The fixed half of a quadcopter's arm hinge. Datum: the tube's axis at the shoulder's end; x outward, y to the folding side, z up, in mm.

- Flat neighbours at z = -13 and 16. From both come M3 screws at (-3.5, 9.5), (-31.5, 9.5), (-3.5, -10), (-22, -10), and from either 2.5 dowels, 2.25 proud, at (-9, 5), (-32, -10).

In axes rolled 14° about x:

- The arm's tongue, 17 high, reaches x = -30 and spans y = -9.5 to 11.5. Below y = 2.6 it ends at x = -21.5, and its back edges are chamfered 1.2. It folds 117° towards +y between two 0.5 liners, each with a 5.7 wide tab at y = 0 that must not turn.
- Pin at (-24, 7.5): 4 shoulder, M3 tip, a 10.5 bush under its head.
- Latch keeper at y = -14.5: two M2 screws 7.5 apart, x = -9.5.
- Wire bushing at y = -1.25: 12.7 hole, 1.5 wall.
- Loads: 12.7 N m from thrust, 380 N from a buffer at x = -5.5, 360 N from the latch.
- 600 yearly.

Bending of 12.7 N m has to pass through two jaws, so I mill the housing in one piece from 7075-T6 bar and anodise it.

The slot is rolled 14 degrees and 18.04 mm high: tongue, two liners and 0.04 mm of play. Because it leans in an upright block, one jaw thins to 2.3 mm at its root. The roots are therefore rounded to 2 mm, and the screws tie the jaws to the neighbours behind them. The back wall stands 0.3 mm behind the tongue, a hard stop after the buffer.

The pin is guided in a reamed pilot in the lower jaw; a 10.5 mm bore in the upper jaw guides the bush. Slots of 6 x 2 mm in the end wall hold the liners' tabs. A ridge on the side gives the keeper's screws 4.7 mm of thread and a face square to the latch. Screw and dowel holes are repeated on top and underside, so the housing also works turned over.

CAD program (build123d, mm):

```python
"""Right hinge housing. The fixed half of a hinge; the origin is on the tube's axis."""

from math import cos, radians, sin
from build123d import *

HOUSING_H = 29
LEAN = 14                                       # the fold axes lean toward the nose, so folded arms cross
M2 = 2
M3 = 3
M3_PITCH = 0.5
SHOULDER_R = 2.5
HOUSING_L, HOUSING_W = 36.5, 27
AXIS_Z = 13                                     # tube axis over a nose housing's underside; turned over at the tail
JAW_SCREWS = [(-3.5, 9.5), (-31.5, 9.5)]        # tapped through into the slot
WALL_SCREWS = [(-3.5, -10), (-22, -10)]
WALL_THREAD, WALL_DRILL = 4.4, 5.2
DOWELS = [(-9, 5), (-32, -10)]                  # line the housing up with its neighbours
DOWEL_D = 2.5
DOWEL_SLIP = 2.52
DOWEL_REAM, DOWEL_DRILL = 2.6, 3.2
SLOT_L, SLOT_R, JAW_ROOT_R = 35, 3.1, 2
END_WALL = HOUSING_L - SLOT_L + SLOT_R          # where it meets the jaws
KEEPER_FACE, KEEPER_LEDGE = 14.5, 7             # the keeper's face leans with the fold axis
RIDGE_FOOT, RIDGE_Z = -8, 3                     # between these it stands out of the side
RIDGE_OUT = (KEEPER_FACE + RIDGE_Z * sin(radians(LEAN))) / cos(radians(LEAN))
WIRE_WINDOW_D = 12.7                            # for a 1/2 inch snap bushing
PIVOT = (-24, 7.5)                              # the fold axis, in the socket's axes
SOCKET_H = 17
LATCH_FACE = 9.5
STOP_GAP = 0.3                                  # latched, between the tongue's back and the housing's wall
BACK_WALL = LATCH_FACE + STOP_GAP
PASSAGE_Y = -1.25
LINER_T, SLOT_PLAY = 0.5, 0.04                  # liners are picked by thickness to leave this play
TAB_SLOT = (6, 2)
PIN_D = 4
PIN_REAM, PIN_PILOT = 2.2, 2.6                  # depths in the lower jaw
BUSH_SEAT_D = 10.5
LINER_TOP = SOCKET_H / 2 + LINER_T
LOWER_JAW, UPPER_JAW = -LINER_TOP, LINER_TOP + SLOT_PLAY
KEEPER_X = -9.5
KEEPER_PITCH = 7.5
UP = (Align.CENTER, Align.CENTER, Align.MIN)
ROLLED = Plane.XY.rotated((LEAN, 0, 0))         # the socket's axes, seen from a right housing


def rounded(corners):
    """A face through corners (x, y, radius)."""
    with BuildSketch(mode=Mode.PRIVATE) as face:
        Polygon(*[c[:2] for c in corners], align=None)
        for x, y, r in corners:
            if r:
                fillet(face.vertices().sort_by_distance((x, y, 0))[0], r)
    found = face.face()
    return found if found.normal_at().Z > 0 else -found


def footprint(latch_side=HOUSING_W / 2):
    """Corners of the housing, or of its ridge."""
    return [(0, -latch_side, 0), (0, HOUSING_W / 2, SHOULDER_R), (-HOUSING_L, HOUSING_W / 2, 0.5), (-HOUSING_L, -latch_side, 0)]


def jaw_slot():
    """The room between the jaws, rounded where they spring from the back wall."""
    wall = ROLLED * Plane.XZ.offset(BACK_WALL)
    with BuildPart(mode=Mode.PRIVATE) as slot:
        with BuildSketch(wall), Locations((0, LOWER_JAW)):
            RectangleRounded(2 * SLOT_L, UPPER_JAW - LOWER_JAW, SLOT_R, align=(Align.CENTER, Align.MIN))
        extrude(amount=-HOUSING_W)
        fillet(slot.faces().sort_by(Axis.Y)[0].edges(), JAW_ROOT_R)
    return slot.part


top = HOUSING_H - AXIS_Z
with BuildPart() as housing:
    with BuildSketch(Plane.XY.offset(-AXIS_Z)):
        add(rounded(footprint()))
    extrude(amount=HOUSING_H)
    with BuildSketch(Plane.XY.offset(RIDGE_FOOT)):                      # ridge for the keeper
        add(rounded(footprint(RIDGE_OUT + 1)))
    extrude(amount=RIDGE_Z - RIDGE_FOOT)
    with Locations(ROLLED), Locations((0, -KEEPER_FACE, -KEEPER_LEDGE)):
        Box(3 * HOUSING_L, HOUSING_W, HOUSING_H, align=(Align.CENTER, Align.MAX, Align.MIN), mode=Mode.SUBTRACT)
    add(jaw_slot(), mode=Mode.SUBTRACT)
    with Locations(Plane.XY.offset(top), Location((0, 0, -AXIS_Z))):
        with Locations(WALL_SCREWS):
            Hole(M3 / 2, WALL_THREAD)
            Hole((M3 - M3_PITCH) / 2, WALL_DRILL)
        with Locations(DOWELS):
            Hole(DOWEL_SLIP / 2, DOWEL_REAM)
            Hole((DOWEL_D - 0.1) / 2, DOWEL_DRILL)
    with Locations(JAW_SCREWS):
        Hole(M3 / 2)
    with Locations(ROLLED), Locations((*PIVOT, LOWER_JAW)):
        Cylinder(BUSH_SEAT_D / 2, HOUSING_H, align=UP, mode=Mode.SUBTRACT)
        Hole(PIN_D / 2, PIN_REAM)
        CounterBoreHole(M3 / 2, (PIN_D - 0.1) / 2, PIN_PILOT, AXIS_Z)
    with Locations(ROLLED * Plane.XZ.offset(KEEPER_FACE)), Locations((KEEPER_X, 0)), GridLocations(0, KEEPER_PITCH, 1, 2):
        Hole(M2 / 2, KEEPER_FACE - BACK_WALL)
    with Locations(ROLLED * Plane.YZ.offset(-HOUSING_L)), Locations((PASSAGE_Y, 0)):
        Hole(WIRE_WINDOW_D / 2, END_WALL)
    with BuildSketch(ROLLED * Plane.YZ.offset(-HOUSING_L)), GridLocations(0, SOCKET_H + LINER_T, 1, 2):
        SlotOverall(*TAB_SLOT)
    extrude(amount=END_WALL, mode=Mode.SUBTRACT)

result = housing.part
```
